- Closes the outer end of a drone's spray arm, a tube that carries the liquid itself.
- Tube: anodised aluminium, 18 mm outside, 16 bore, with a small lead-in at the mouth.
- Datum: the tube's end face. The last nozzle's port begins 10 mm inside and must stay open.
- Nozzle holders slide onto the tube over this end before it is closed.
- Pressure: up to 5 bar, which pushes outward with 100 N.
- Liquid: pesticides and liquid fertiliser, rinsed out daily.
- Two per machine, 400 a year.

I turn the plug from 6061-T6 bar, the tube's own kind of metal, so the two don't corrode each other in the liquid. Both get the same anodising.

A 15.9 spigot goes 8 mm into the bore and stops 2 mm short of the port. Near its inner end is a groove, 13.6 across and 2 wide, for a 13.5 x 1.5 O-ring in FKM. The bore leaves the 1.5 cord 1.2 mm of height, a squeeze of 20%.

The ring seals but doesn't hold. The 4.5 mm of spigot outside it is bonded into the tube: about 225 mm² for 100 N, or 0.45 MPa, which is little for a retaining adhesive. The ring keeps the liquid off the bond. A flange, 2 mm thick and as wide as the tube, stops the plug at the right depth.

CAD program (build123d, mm):

```python
"""Arm plug."""

from build123d import *

LEAD_IN = 0.4
TUBE_WALL = 1
ARM_D = 18
CUT = Mode.SUBTRACT


def stepped(start, *steps, inside=False):
    """The (radius, z) line of a row of (diameter, end) steps, with a lead-in at both ends and on each outer shoulder."""
    line, way = [], 1 if inside else -1
    ends = [start, *[s[1] for s in steps]]
    for k, (d, end) in enumerate(steps):
        proud = [not 0 <= n < len(steps) or not inside and d - steps[n][0] > 2.5 * LEAD_IN for n in (k - 1, k + 1)]
        line += [(d / 2 + way * LEAD_IN, ends[k]), (d / 2, ends[k] + LEAD_IN)] if proud[0] else [(d / 2, ends[k])]
        line += [(d / 2, end - LEAD_IN), (d / 2 + way * LEAD_IN, end)] if proud[1] else [(d / 2, end)]
    return line


def turned(outer, inner=None, about=Axis.Z, mode=Mode.ADD):
    """Revolves an outer line, less an inner one."""
    line = [*outer, *(inner or [(0, outer[0][1]), (0, outer[-1][1])])[::-1]]
    points = [(r, 0, z) if about == Axis.Z else (z, r, 0) for r, z in line]
    revolve(Face(Wire.make_polygon(points)), about, mode=mode)


SPIGOT = ARM_D - 2 * TUBE_WALL - 0.1
RING_SEAT = (13.6, 2)
ARM_PLUG = stepped(-8, (SPIGOT, 0), (ARM_D, 2))
PLUG_GROOVE = -6.5


def ring_groove(z):
    with BuildSketch(Plane.XY.offset(z)) as groove:
        Circle(ARM_D / 2)
        Circle(RING_SEAT[0] / 2, mode=CUT)
    extrude(groove.sketch, RING_SEAT[1], mode=CUT)


with BuildPart() as plug:
    turned(ARM_PLUG)
    ring_groove(PLUG_GROOVE)

result = plug.part
```
